What the rider of a gravel bicycle sits on: a soft cover for a stiff plastic saddle shell.

- The shell is about 262 mm long and 134 mm wide, widest 40 mm behind the middle of the rails, with a channel along its middle that deepens to the rear. The pad covers its top down to the lower edge.
- Sit bones are up to 110 mm apart, and both must rest on the pad.
- Thighs need room: no more than 65 mm of width at 80 mm ahead of the rails' middle.
- Pressure must stay off the centre line.
- Load 1,100 N, mostly on the rear 100 mm, for hours at a time.
- Rain must not soak in.
- Volume: 10,000 a year.

Over the rear 100 mm, about 125 mm wide on average, 1,100 N is only 0.09 MPa, but the sit bones take most of it. On a patch some 50 mm across under each, 550 N is 0.28 MPa, which can press a soft foam nearly flat. So the foam must be a firm grade, chosen by how far it gives at 0.28 MPa, and a denser one if none at 0.2 g/cm³ keeps the bones off the shell. The pad is moulded to shape in foam of 0.2 g/cm³ with a closed skin, so rain runs off and no separate cover has to be sewn.

It is 7 mm thick on top. Toward the rim it thins to about 4 mm, where nobody sits and where thickness would only add width.

The outside is 142 mm wide at its widest, so sit bones 110 mm apart still have 16 mm of pad beyond them. At 80 mm ahead it has narrowed to 56 mm for the thighs. The channel is 6 mm deep at the widest place and 12 mm at the tail. The shell has the same channel, so the foam keeps its thickness there. The pad is glued on over its whole underside.

The model, in FreeCAD:

```python
"""Saddle pad."""

import FreeCAD as App
import Part
from FreeCAD import Vector

PAD_T = 7
SADDLE = [(-184, 11, 14, 0), (-174, 17, 23, 0), (-155, 20.5, 27, 0), (-120, 23, 29, 0.5), (-80, 28, 30, 2), (-45, 37, 31, 3.5),
          (-15, 53, 32, 4.5), (15, 67, 34, 5), (40, 71, 36, 6), (62, 66, 37, 7), (78, 55, 34, 10), (88, 38, 25, 12)]  # y, half width, height, channel


def saddle_dome(depth):
    """The saddle's skin, or the face that lies a depth under it."""
    sections, (nose, tail) = [], (SADDLE[0][0], SADDLE[-1][0])
    for y, half, high, channel in SADDLE:
        along = (2 * y - nose - tail) / (tail - nose)
        w, h, y = max(half - 0.6 * depth, 3), high - depth * (0.75 if abs(along) == 1 else 1), y - 0.7 * depth * along
        arc = [(w, -2), (0.93 * w, 0.42 * h), (0.72 * w, 0.8 * h), (0.42 * w, 0.97 * h), (0.2 * w, h - 0.25 * channel)]
        points = [Vector(x, y - 0.25 * z * along**3, z) for x, z in (*arc, (0, h - channel), *[(-x, z) for x, z in arc[::-1]])]
        skin = Part.BSplineCurve()
        skin.interpolate(Points=points, Parameters=[0.0, 1.0, 2.0, 3.0, 3.7, 4.3, 4.9, 5.6, 6.6, 7.6, 8.6])
        sections.append(Part.Wire([skin.toShape(), Part.LineSegment(points[-1], points[0]).toShape()]))
    return Part.makeLoft(sections, True, False, False, 8)  # solid, not ruled, not closed, degree up to 8


above = Part.makeBox(200, 400, 100, Vector(-100, -200, 0))
pad = saddle_dome(0).common(above).cut(saddle_dome(PAD_T))

result = pad
Part.show(result)
```
